This batten carries the left side of one half of a folding table top and swings with it. The datum is its hinge axis.

- Hinge: an M6 screw enters the inner face by 9.5 mm and clamps a 25 mm washer there.
- Its own panel, 12 mm thick, lies 18 mm above the axis, from 218.6 to 468.6 mm. Drilled beneath: an 8 mm hole, 9 mm deep, at 233.6 mm; 2.8 mm pilots at 253.6, 308.6, 363.6 and 418.6 mm. The panel swells up to 2.2 mm at the last one; its near edge must stay put.
- The other half of the top rests on the batten at the same height, also while it swings.
- A 12 mm sliding bolt crosses at 100 mm, gripped by an O-ring of 2 mm cord. A 3 mm pin from below runs on its flat, 4 mm from the bolt's axis.
- Thickness: 21 mm at most.
- Proof load: 197 N pull, 125 N down.
- Indoors, home-refinished. 1,500 a year.

The panel must be held firmly at its near edge and left free beyond it. An 8 mm dowel, 22 mm deep in the batten, takes the 197 N at 3.9 MPa. The four screws pass through slots 9 x 5 mm, with seats 14 x 10 mm from below, so 9.5 mm heads can slide 2.25 mm each way. The seats are deep, so 25 mm screws reach 9 mm into the panel.

It is oiled sheesham strip, 36 x 18 mm, routed. The hinge end is a half round of 18 mm radius, on which the other half of the top can rest as it swings. An M6 thread holds poorly in wood, so a blind hole, 8.5 mm across and 14 mm deep, takes a threaded insert set in epoxy. It is only 18 mm from the end, which is the weak spot.

The bolt's guide is 12.3 mm, with a groove for the ring and a 3 mm hole for the pin. The far end slants at 45° to a 3 mm tip.

The model, in OpenSCAD:

```openscad
// Outer batten left.

$fn = 96;
eps = 0.01;

WIDTH = 36;
THICK = 18;
EASE = 2;
ANGLE = 52;                         // of the open legs to the floor
UPPER = 355;
BATTEN_INSET = 5;                   // of its slanted end from the edge of the top
BATTEN_TIP = 3;                     // blunt tip of that end
TOP = 500;
SEAM = 0.1;                         // the seam between the unloaded leaves
DOWEL_D = 8;
DOWEL_Y = 15;
DOWEL_IN_BATTEN = 22;
SCREW_L = 25;
SCREW_BITE = 9;
SCREW_YS = [for (i = [0:3]) 35 + i * 55];           // from the seam
SLOT_W = 5;
HEAD_SLOT_W = 10;
SLOT_TRAVEL = 4;
FIT = 0.2;
INSERT_HOLE = 8.5;
INSERT_DEPTH = 14;
BOLT_AT = 100;                                      // from the hinge axis
BOLT_D = 12;
BOLT_HOLE = 12.3;
RING_GROOVE_D = 15.5;
RING_GROOVE_W = 2.5;
RING_Z = -4;                                        // from the middle of the guide
FLAT_DEPTH = 2;                                     // a spring pin across a flat keeps it in the guide
PIN_D = 3;
PIN_L = 28;
COS = cos(ANGLE);
HINGE_Y = UPPER * COS;
BATTEN_REACH = HINGE_Y + TOP / 2 - BATTEN_INSET;
BATTEN_HEEL = BATTEN_REACH - WIDTH + BATTEN_TIP;    // where the 45 degree slant meets the lower edge
SEAM_X = HINGE_Y + SEAM / 2;                        // along a batten
DOWEL_X = SEAM_X + DOWEL_Y;
SCREW_XS = [for (y = SCREW_YS) SEAM_X + y];
SCREW_SEAT = WIDTH / 2 + SCREW_BITE - SCREW_L;      // of the screws' heads, above a batten's centre line
FLAT_X = BOLT_D / 2 - FLAT_DEPTH;
PIN_X = BOLT_AT + FLAT_X + FIT + PIN_D / 2;


module batten_profile() {
    half = WIDTH / 2;
    hull() {
        circle(d = WIDTH);
        polygon([
            [0, half],
            [BATTEN_REACH, half],
            [BATTEN_REACH, half - BATTEN_TIP],
            [BATTEN_HEEL, -half],
            [0, -half]
        ]);
    }
}


// rounded along the outlines of both broad faces
module eased_batten() {
    steps = 24;
    hull()
        for (i = [0:steps]) {
            a = 90 * i / steps;
            linear_extrude(height = THICK - 2 * EASE * (1 - sin(a)), center = true)
                offset(delta = -EASE * (1 - cos(a)))
                    batten_profile();
        }
}


// Along +y from the origin
module slot(width, depth) {
    rotate([-90, 0, 0])
        linear_extrude(height = depth)
            hull()
                for (x = [-1, 1] * SLOT_TRAVEL / 2)
                    translate([x, 0])
                        circle(d = width);
}


// Along x from its hinge; the panel lies on the +y edge.
module batten_blank() {
    difference() {
        eased_batten();

        // dowel hole
        translate([DOWEL_X, WIDTH / 2 - DOWEL_IN_BATTEN, 0])
            rotate([-90, 0, 0])
                cylinder(d = DOWEL_D, h = DOWEL_IN_BATTEN + eps);

        // slots
        for (x = SCREW_XS) {
            translate([x, SCREW_SEAT - eps, 0])
                slot(SLOT_W, WIDTH);
            translate([x, SCREW_SEAT - WIDTH, 0])
                slot(HEAD_SLOT_W, WIDTH);
        }
    }
}


module outer_batten(inside) {
    difference() {
        batten_blank();

        // insert hole
        translate([0, 0, inside * (THICK - INSERT_DEPTH + eps) / 2])
            cylinder(d = INSERT_HOLE, h = INSERT_DEPTH + eps, center = true);
    }
}


ring_z = -RING_Z;

difference() {
    outer_batten(inside = -1);

    // bolt hole
    translate([BOLT_AT, 0, 0])
        cylinder(d = BOLT_HOLE, h = 2 * THICK, center = true);

    // ring groove
    translate([BOLT_AT, 0, ring_z])
        cylinder(d = RING_GROOVE_D, h = RING_GROOVE_W, center = true);

    // drilled upwards from the lower edge
    translate([PIN_X, -WIDTH / 2 - eps, 0])
        rotate([-90, 0, 0])
            cylinder(d = PIN_D, h = PIN_L + eps);
}
```
